A small shaft carries the signal plates of a cam gearbox and must turn exactly with the cam shaft. An ANSI 25 chain joins the two, and the cam shaft's sprocket has 36 teeth. Design the sprocket for the small shaft.

The shaft is Ø15 with a 5 mm key. It runs in two sealed 6202-2RS bearings whose facing sides are 24 mm apart, with the chain midway between them. The inner rings should be spaced by the sprocket, and the outer rings mustn't rub. A wall stands 41 mm from the axis, and the chain has to pass it. The shaft turns at about 25 rpm with hardly any load, splashed with oil. Quantity: 300 a year.

Equal speed fixes the number of teeth at 36, and so a pitch diameter of 72.9 mm. The chain's plates then reach about 39.4 mm from the axis, just inside the wall.

I turn it from C45, mill the teeth and broach the keyway. The toothed plate is 2.8 mm thick, to run between the chain's inner plates, and sits at the middle of the hub.

The hub fills the whole 24 mm between the bearings, so it spaces their inner rings without separate sleeves. It is Ø26, which leaves enough metal over the keyway. Both ends are chamfered 3.4 mm, down to Ø19.2, so that they bear on the inner rings and keep off the outer ones. They must also keep off the seals, which stand still with the outer rings: a shoulder against a sealed 6202 should be about Ø19.2, and with chamfers of only 2 mm the ends would be Ø22 and reach 1.4 mm further out all round, where they can rub. The keyway just breaks through the rim of each end, which does no harm once it is deburred.

With so little load, the teeth need no hardening. Blackening is enough in the oil splash.

CAD program (build123d, mm):

```python
"""Dog sprocket."""

from functools import cache
from math import pi, sin
from build123d import *

UP = (0, 0, 1)
DOWN = (0, 0, -1)
RIGHT = (1, 0, 0)
BACK = (0, 1, 0)
ORIGIN, CUT = (0, 0, 0), Mode.SUBTRACT
KEYS = {15: (5, 5, 3, 2.3), 28: (8, 7, 4, 3.3), 30: (8, 7, 4, 3.3), 45: (14, 9, 5.5, 3.8)}  # DIN 6885: width, height, depth in shaft, in hub
BEARING_6202 = (15, 35, 11)
CHAIN_Y = 52
CHAIN_PITCH = 6.35
SPROCKET_TEETH = 36
SIGNAL_ROOM_Y = (40, 64)
SPROCKET_THICK = 2.8


def facing(at, way):
    """A place whose z axis points this way."""
    return Plane(at, x_dir=RIGHT if abs(way[0]) < 1e-6 else BACK if abs(way[1]) < 1e-6 else UP, z_dir=way).location


def facings(points, way):
    """Places at these points; way is one for all, or a list with one for each."""
    return Locations(*map(facing, points, way if isinstance(way, list) else [way] * len(points)))


def outline(*points, mode=Mode.ADD):
    turning = sum(a[0] * b[1] - b[0] * a[1] for a, b in zip(points, points[1:] + points[:1]))
    Polygon(*(points if turning > 0 else points[::-1]), align=None, mode=mode)


def block(x, y, z, mode=Mode.ADD):
    with Locations((sum(x) / 2, sum(y) / 2, sum(z) / 2)):
        Box(x[1] - x[0], y[1] - y[0], z[1] - z[0], mode=mode)


def bosses(points, way, d, length, mode=Mode.ADD):
    with facings(points, way):
        Cylinder(d / 2, length, align=(Align.CENTER, Align.CENTER, Align.MIN), mode=mode)


def holes(points, way, d, depth):
    bosses(points, way, d, depth, CUT)


def turned(profile, points=(ORIGIN,), way=UP, mode=Mode.ADD):
    """Revolves (radius, height) corners, with an edge radius as third number, about an axis at each point."""
    with BuildPart(mode=Mode.PRIVATE) as round_body:
        with BuildSketch(Plane.XZ) as section:
            outline(*[p[:2] for p in profile])
            for r, z, radius in (p for p in profile if len(p) == 3):
                fillet(section.vertices().sort_by_distance((r, z, 0))[0], radius)
        revolve(axis=Axis.Z)
    with facings(points, way):
        add(round_body.part, mode=mode)


def steps(start, *lengths, bore=0, lead=0, edge=0):
    """The profile of a stepped round: (diameter, end) after (diameter, end), with a lead-in at both ends and a chamfer on each shoulder's edge."""
    profile = []
    for d, end in lengths:
        profile += [(d / 2, profile[-1][1] if profile else start), (d / 2, end)]
    (r0, z0), (r1, z1) = profile[0], profile[-1]
    for k in range(len(profile) - 3, 0, -2):
        (before, z), (after, _) = profile[k:k + 2]
        if edge and after - before >= 2 * edge:
            profile[k + 1:k + 2] = [(after - edge, z), (after, z + edge)]
        elif edge and before - after >= 2 * edge:
            profile[k:k + 1] = [(before, z - edge), (before - edge, z)]
    if lead:
        profile = [(r0 - lead, z0), (r0, z0 + lead), *profile[1:-1], (r1, z1 - lead), (r1 - lead, z1)]
    return [(bore / 2, z0), *profile, (bore / 2, z1)]


def lead_in(points, way, d, size=1):
    """The chamfer at a bore's mouth."""
    turned([(0, 0), (d / 2 + size, 0), (d / 2, size), (0, size)], points, way, CUT)


def keyed_bore(d, z, lead=1):
    width, _, _, depth = KEYS[d]
    holes([(0, 0, z[0])], UP, d, z[1] - z[0])
    if lead:
        lead_in([(0, 0, end) for end in z], [UP, DOWN], d, lead)
    block((0, d / 2 + depth), (-width / 2, width / 2), z, CUT)


def sprocket_r(teeth):
    return CHAIN_PITCH / 2 / sin(pi / teeth)


def sprocket_teeth(teeth):
    """The toothed plate for ANSI 25 chain, centred on z = 0."""
    with BuildSketch(mode=Mode.PRIVATE) as plate:
        Circle(sprocket_r(teeth) + 1.6)
        with PolarLocations(sprocket_r(teeth), teeth):
            Circle(1.7, mode=CUT)
            outline((-0.7, -1.5), (2, -2.9), (2, 2.9), (-0.7, 1.5), mode=CUT)
    extrude(plate.sketch, SPROCKET_THICK / 2, both=True)


@cache
def make_dog_sprocket():
    z = [y - CHAIN_Y for y in SIGNAL_ROOM_Y]
    with BuildPart() as sprocket:
        turned(steps(z[0], (26, z[1]), lead=3.4))  # its ends keep off the bearings' seals
        sprocket_teeth(SPROCKET_TEETH)
        keyed_bore(BEARING_6202[0], z, 0.5)
    return sprocket.part


result = make_dog_sprocket()
```
